- Encloses the motor and the shaft tower on one rotor pod of a toy quadcopter. It keeps the motor from working upward and lets its heat out.
- Datum: rotor axis, z from the floor, +x outward along the arm; mm.
- Pod: flat top at z = 34, egg-shaped, radius 13 about the axis and 7 about x = -13.5. A guard needs the outermost 0.9 of that rim. The arm's roof closes round the rim's inner end and needs the outermost 0.95 there.
- Motor: 7 across at x = -12.8, top at z = 54, solder tags to 54.9. Up to z = 46 it stands in a socket on the pod, up to 9 across, which a thin web ties to the shaft tower.
- Shaft tower: up to 6.8 across, top at z = 53.4. Above it the rotor's 5 stem turns.
- Blades: lowest point over the cover at about z = 58.4.
- Leads leave toward the arm between two walls, 8.7 wide overall and up to z = 37.3.
- Tapping screws of 1.7 come up at (-11.6, ±6.5), to z = 37.8.
- Wanted: 200,000 a year, one shape for all four corners, no mould slides.

There are only about 3.5 mm between the solder tags and the turning blades, and that sets the roof. Its top is at z = 56.2 mm and its wall is 0.8 mm, so about 0.5 mm is left over the tags and 2 mm under the blades.

It is moulded in PP. A low deck follows the pod's outline, set in by 1.1 mm to leave the guard and the arm's roof their ledge. A slim hood rises from it round motor and tower. A small post under the roof stops 0.15 mm above the can, so the motor can't climb out of its seat.

Six vents surround the top of the motor. All are open upward, so the mould forms them without slides. The stem passes through a 6.2 mm hole. A 9 mm notch at the rim clears the leads and the walls beside them. Two bosses that join the outer wall take the screws, which enter them by 3.8 mm.

CAD program (build123d, mm):

```python
"""Motor cover."""

import functools
import math
from build123d import *

SEAM = 34
THIN = 0.7
COVER_WALL = 0.8
DRAFT, PLAY, LEAD_IN = 0.75, 0.15, 0.3
OVERRUN = 2  # a skin runs this far past its parting before it is trimmed
SCREW_D = 1.7
PILOT_D = 1.35
BOSS_D = 3.5
POD_R, POD_END_R, POD_SPAN, POD_FLANK_R = 13, 7, 13.5, 25
TONGUE_TOP = 37.3
POD_SCREWS = [(-11.6, 6.5), (-11.6, -6.5)]
COVER_INSET, COVER_DECK, COVER_EDGE_R = 1.1, 39.2, 1.3
HOOD_R, HOOD_END_R, HOOD_FLANK_R, HOOD_LEAN, HOOD_TOP, HOOD_EDGE_R = 4.9, 5.7, 80, 0.3, 56.2, 2
VENT_ANGLES, VENT_W, VENT_FROM, VENT_FLOOR, LONG_VENT_FLOOR = (60, 120, 240, 300), 1.3, 2.6, 53, 49
TOP_VENT_AT, TOP_VENT_L = 4.5, 1.8
LEAD_NOTCH_W, LEAD_NOTCH_TOP = 9, TONGUE_TOP + PLAY  # for the leads and the walls beside them
MODULE = 0.4
PINION_TEETH = 10
WHEEL_TEETH = 54
MOTOR_AT = -MODULE * (PINION_TEETH + WHEEL_TEETH) / 2
MOTOR_L = 20
STEM_D = 5


def slope(degrees):
    return math.tan(math.radians(degrees))


def polar(radius, degrees, centre=(0, 0)):
    return (centre[0] + radius * math.cos(math.radians(degrees)), centre[1] + radius * math.sin(math.radians(degrees)))


def inset(points, depth):
    """The corners of an anticlockwise outline, moved inward by depth."""
    corners, moved = [Vector(*p) for p in points], []
    for before, corner, after in zip(corners[-1:] + corners[:-1], corners, corners[1:] + corners[:1]):
        a, b = (Vector(-way.Y, way.X).normalized() for way in (corner - before, after - corner))
        shifted = corner + (a + b) * (depth / (1 + a.dot(b)))
        moved.append((shifted.X, shifted.Y))
    return moved


def polygon(points, plane=Plane.XY):
    return Face(Wire.make_polygon([plane.from_local_coords(p) for p in points]))


def level(z):
    return Plane.XY.offset(z)


def turned(profile):
    """A solid of revolution about z, from corners (radius, z)."""
    return Solid.revolve(polygon(profile, Plane.XZ), 360, Axis.Z)


def post(d, root, tip):
    """A boss or core pin that is d across at its tip, with draft toward its root."""
    return turned([(0, root), (d / 2 + abs(tip - root) * slope(DRAFT), root), (d / 2, tip), (0, tip)])


def pilot(mouth, end):
    """The cored hole for a self-tapping screw, with a lead-in."""
    way, taper = math.copysign(LEAD_IN, end - mouth), abs(end - mouth) * slope(DRAFT) / 2
    return turned([(0, mouth), (SCREW_D / 2 + 0.05, mouth), (PILOT_D / 2 + taper, mouth + way), (PILOT_D / 2 - taper, end), (0, end)])


def pad(width, length, root, tip, x=0, y=0):
    """A rib or pocket that is width by length at its tip, with draft toward its root."""
    corners = [(x + i * width / 2, y + j * length / 2) for i, j in ((-1, -1), (1, -1), (1, 1), (-1, 1))]
    ends = polygon(inset(corners, -abs(tip - root) * slope(DRAFT)), level(root)), polygon(corners, level(tip))
    return Solid.make_loft([end.outer_wire() for end in ends], ruled=True)


def egg(z, radius, end_radius, flank_radius):
    """Two circles, POD_SPAN apart, joined by tangent arcs."""
    x = ((flank_radius - end_radius) ** 2 - (flank_radius - radius) ** 2 - POD_SPAN**2) / (2 * POD_SPAN)
    y = math.sqrt((flank_radius - radius) ** 2 - x * x)
    start, stop = math.degrees(math.atan2(y, -x)), math.degrees(math.atan2(y, -POD_SPAN - x))
    a, b, c = (polar(flank_radius, angle, (x, -y)) for angle in (start, (start + stop) / 2, stop))
    spots = [(a[0], -a[1]), (radius, 0), a, b, c, (-POD_SPAN - end_radius, 0), (c[0], -c[1]), (b[0], -b[1]), (a[0], -a[1])]
    return Face(Wire([Edge.make_three_point_arc(*((*p, z) for p in spots[k:k + 3])) for k in (0, 2, 4, 6)]))


def pod_outline(z, depth=0):
    return egg(z, POD_R - depth, POD_END_R - depth, POD_FLANK_R - depth)


def hood_outline(z, depth=0):
    return egg(z, HOOD_R - depth, HOOD_END_R - depth, HOOD_FLANK_R - depth)


@functools.cache
def hood(depth):
    with BuildPart() as tower:
        loft([hood_outline(SEAM - OVERRUN, depth), hood_outline(HOOD_TOP - depth, depth + HOOD_LEAN)], ruled=True)
        fillet(tower.edges().group_by(Axis.Z)[-1], HOOD_EDGE_R - depth)
    return tower.part


@functools.cache
def cover_skin(depth):
    with BuildPart() as skin:
        loft([pod_outline(SEAM - OVERRUN, COVER_INSET + depth - 0.05), pod_outline(COVER_DECK - depth, COVER_INSET + depth + 0.1)], ruled=True)
        fillet(skin.edges().group_by(Axis.Z)[-1], COVER_EDGE_R - depth)
        add(hood(depth))
    return skin.part


def cover_vents():
    """Slots round the top of the motor, open upward, and a short one in the roof toward the rotor."""
    slots = [Pos(-POD_SPAN, 0) * Rot(0, 0, angle) * pad(HOOD_END_R, VENT_W, HOOD_TOP + 1, floor, x=VENT_FROM + HOOD_END_R / 2)
             for angle, floor in (*((angle, VENT_FLOOR) for angle in VENT_ANGLES), (180, LONG_VENT_FLOOR))]
    return [*slots, pad(TOP_VENT_L, VENT_W, HOOD_TOP + 1, HOOD_TOP - COVER_WALL, x=TOP_VENT_AT - POD_SPAN)]


def lead_notch():
    return pad(POD_END_R, LEAD_NOTCH_W, SEAM - 1, LEAD_NOTCH_TOP, x=-POD_SPAN - HOOD_END_R + 0.5)


with BuildPart() as cover:
    add(cover_skin(0))
    split(bisect_by=level(SEAM), keep=Keep.TOP)
    # screw bosses that join the wall
    with Locations(*POD_SCREWS):
        bosses = add(post(BOSS_D + 0.9, COVER_DECK, SEAM), mode=Mode.PRIVATE)
    add(cover_skin(COVER_WALL) - bosses, mode=Mode.SUBTRACT)
    add(hood(COVER_WALL), mode=Mode.SUBTRACT)
    with Locations(*POD_SCREWS):
        add(pilot(SEAM, COVER_DECK - COVER_WALL), mode=Mode.SUBTRACT)
    with Locations((MOTOR_AT + 1.5, 0)):  # holds the motor down
        add(post(1.4, HOOD_TOP - COVER_WALL, SEAM + MOTOR_L + PLAY))
    add(post(STEM_D + 1.2, HOOD_TOP, HOOD_TOP - 2 * THIN), mode=Mode.SUBTRACT)
    add([*cover_vents(), lead_notch()], mode=Mode.SUBTRACT)

result = cover.part
```
